A rider holds a grab rail on the outside of a sweeper's plastic tail, and this part takes the pull, up to 1000 N rearward, into a 25.4 mm square frame post. The datum lies on the centre line of the post's rear face, midway between the two M6 threads that take this part. The rail's two screws stand 67 mm outboard, 81 mm above and below the datum; there the skin's inner face is 80 mm behind the post and leans 4.9° in plan. The post has two M6 threads on its centre line, 34 mm above and below the datum. The plastic must not carry the pull. There is a rail at both rear corners, which makes 400 brackets a year.

The pull acts outboard of the post, so it bends whatever lies flat on the post. From the rail's screws to the edge of the post's screw heads is 61 mm, which gives 61 N·m. A strip 198 mm tall and 4.76 mm thick offers 748 mm³: 82 MPa in S235.

The bracket is one laser-cut strip with two bends. One flange lies against the skin at its 4.9° lean, a 77 mm web runs forward, and the other flange lies on the back of the post. The rail's screws pass from inside through the first flange and the skin into the rail, so the skin is only clamped.

The 198 mm height puts 18 mm of steel beyond each rail screw. All four holes are 6.6 mm and lie evenly about mid height, so the same bracket turned over fits the opposite corner. It is zinc plated.

The model, in build123d:

```python
"""Rail bracket. From behind the grab rail to the back of the rear post: a pull of 1000 N gives 80 MPa, and none in the skin. Drawn for the left side, with x forward, y left and z up; the datum on the post is at x = -352.7, y = 305, z = 0."""

import math
from build123d import *

CUT = Mode.SUBTRACT
X = Vector(1, 0, 0)
Z = Vector(0, 0, 1)
WALL = 4
BOND = 0.15
HALF_WIDTH = 430
NOSE_X = 1028
TAIL_X = -452
SHOULDER_R = 52
CROWN_R = 4400
RAIL_ENDS_Z = (579, 741)
GRAB_Y = 372


def polar(r, degrees):
    return r * math.cos(math.radians(degrees)), r * math.sin(math.radians(degrees))


def crown(y):
    """How far the skin falls back from its centre line at y, and its slope there."""
    return CROWN_R - math.sqrt(CROWN_R ** 2 - y ** 2), math.degrees(math.asin(y / CROWN_R))


def at(origin, z=Z, x=None):
    """The place at origin whose z points that way."""
    return Plane(origin, x_dir=x, z_dir=z).location


def spot(place, x=0.0, y=0.0, z=0.0):
    return (place * Pos(x, y, z)).position


def drill(places, diameter, depth):
    """Holes that reach depth to either side of each place."""
    with Locations(places):
        Cylinder(diameter / 2, 2 * depth, mode=CUT)


def outline(*corners):
    """A polygon of (u, v) or (u, v, radius) corners."""
    with BuildSketch() as shape:
        Polygon(*[c[:2] for c in corners], align=None)
        for u, v, *radius in corners:
            if radius:
                fillet(shape.vertices().sort_by_distance((u, v))[0], *radius)
    return shape.sketch if shape.sketch.face().normal_at().Z > 0 else Sketch([-shape.sketch.face()])


def on_skin(y, z, end=1):
    """The place on the upright part of the nose (end 1) or tail (-1), with z pointing out and y up."""
    flat_y = HALF_WIDTH - SHOULDER_R
    back, lean = crown(y)
    if abs(y) > flat_y:
        lean = math.degrees(math.asin((y - math.copysign(flat_y, y)) / SHOULDER_R))
        back = CROWN_R - math.sqrt((CROWN_R - SHOULDER_R) ** 2 - flat_y ** 2) - polar(SHOULDER_R, lean)[0]
    out, across = polar(1, lean)
    normal = Vector(end * out, across, 0)
    return at(((NOSE_X if end > 0 else TAIL_X) - end * back, y, z), normal, Z.cross(normal))


T5 = 4.76
TUBE = 25.4
CLEAR = {3: 3.4, 4: 4.5, 5: 5.5, 6: 6.6, 8: 9, 10: 11}


def bent(points, t, r):
    """The section of a strip of thickness t along its centre line, with inner radius r unless a point gives its own."""
    line, inner = [Vector(p[:2]) for p in points], [p[2] if len(p) > 2 else r for p in points]
    runs = [(b - a).normalized() for a, b in zip(line, line[1:])]
    lefts, rights = [], []
    for k, p in enumerate(line):
        a, b = runs[max(k - 1, 0)], runs[min(k, len(runs) - 1)]
        shift = Z.cross(a + b) * (t / 2 / (1 + a.dot(b)))
        radii = [(), ()] if k in (0, len(runs)) else [(inner[k],), (inner[k] + t,)][::1 if a.cross(b).Z > 0 else -1]
        lefts.append((*tuple(p + shift)[:2], *radii[0]))
        rights.append((*tuple(p - shift)[:2], *radii[1]))
    return outline(*rights, *lefts[::-1])


RAIL_Y = 305
POST_X = (-340, 30, 650)
GRAB_FIX_Z = (626, 694)

seat, middle = on_skin(GRAB_Y, 0, -1) * Pos(0, 0, -WALL - BOND - T5 / 2), sum(RAIL_ENDS_Z) / 2
toe, heel, x = spot(seat, -9), spot(seat, 28), POST_X[0] - (TUBE + T5) / 2
with BuildPart() as bracket:
    extrude(bent([(toe.X, toe.Y), (heel.X, heel.Y), (x, heel.Y), (x, RAIL_Y - 12)], T5, T5), RAIL_ENDS_Z[1] - middle + 18, both=True)
    drill([Pos(0, 0, z - middle) * seat for z in RAIL_ENDS_Z] + [at((x, RAIL_Y, z - middle), X) for z in GRAB_FIX_Z], CLEAR[6], T5)

result = bracket.part
```
